- One small pin for two jobs in a patient hoist, 360 a year in all.
- Job A: a plastic lever turns on it. The lever's hub is 18.6 mm long with a 7.3 mm bore, and must turn freely against a flat steel plate.
- Job B: it slides up and down in a 7.3 mm hole in a 3 mm plate, and carries a switch plate 16 mm below that one. A coil spring with 8 mm inside diameter sits round it in between. The pin must not drop through.
- In both jobs an M4 x 10 countersunk screw comes through the part at the pin's foot, and reaches 5 to 6 mm into the pin.
- Forces stay below about 10 N.
- It runs dry, with no grease and no service.

Both jobs come to the same length: 3 + 16 mm for the sliding one, and 18.6 mm plus some play for the lever. So a shank of 19 mm serves both, and leaves the lever 0.4 mm to turn freely.

The shank is 7 mm in diameter, which runs loosely in the 7.3 mm holes and passes inside the spring. A head 11 mm across and 2 mm thick keeps the lever on and stops the sliding pin from dropping through.

The foot is tapped M4, 8 mm deep in an 11 mm hole, so the screw pulls up tight before it runs out of thread. A small lead at the foot helps it into the hole.

The forces are tiny; what matters is a smooth surface that stays clean without grease. Stainless 303 turns well and needs no plating that would eat into the play.

CAD program (CadQuery, mm):

```python
"""Pivot post."""

import cadquery as cq

BOTTOM_T = 3
PIVOT_D, PIVOT_L, PIVOT_HEAD = 7, 16, (11, 2)
TAP_DRILL = {3: 2.5, 4: 3.3, 5: 4.2, 6: 5, 8: 6.8, 10: 8.5, 12: 10.2}
PIVOT_TAP = (4, 8, 11)


def half_section(*steps):
    """The half section of a turned piece through (diameter, z)."""
    return cq.Workplane("XZ").polyline([(d / 2, z) for d, z in steps]).close()


def tapped(size, thread, drilled):
    """A blind tapped hole down from the origin, with the drill's point under it."""
    core = TAP_DRILL[size]
    return half_section(
        (0, 0), (size, 0), (size, -thread), (core, -thread), (core, -drilled), (0, -drilled - 0.3 * core)
    ).revolve(360, (0, 0, 0), (0, 1, 0))


def tapped_post(*steps):
    """A guide post under steps of (diameter, height)."""
    shape, z = [], PIVOT_L
    for d, height in steps:
        shape += [(d, z), (d, z + height)]
        z += height
    post = half_section(
        (0, -BOTTOM_T), (PIVOT_D - 0.6, -BOTTOM_T), (PIVOT_D, 0.3 - BOTTOM_T), (PIVOT_D, PIVOT_L), *shape, (0, z)
    ).revolve(360, (0, 0, 0), (0, 1, 0))
    hole = tapped(*PIVOT_TAP).rotate((0, 0, 0), (1, 0, 0), 180).translate((0, 0, -BOTTOM_T))
    return post.cut(hole)


result = tapped_post(PIVOT_HEAD)
```
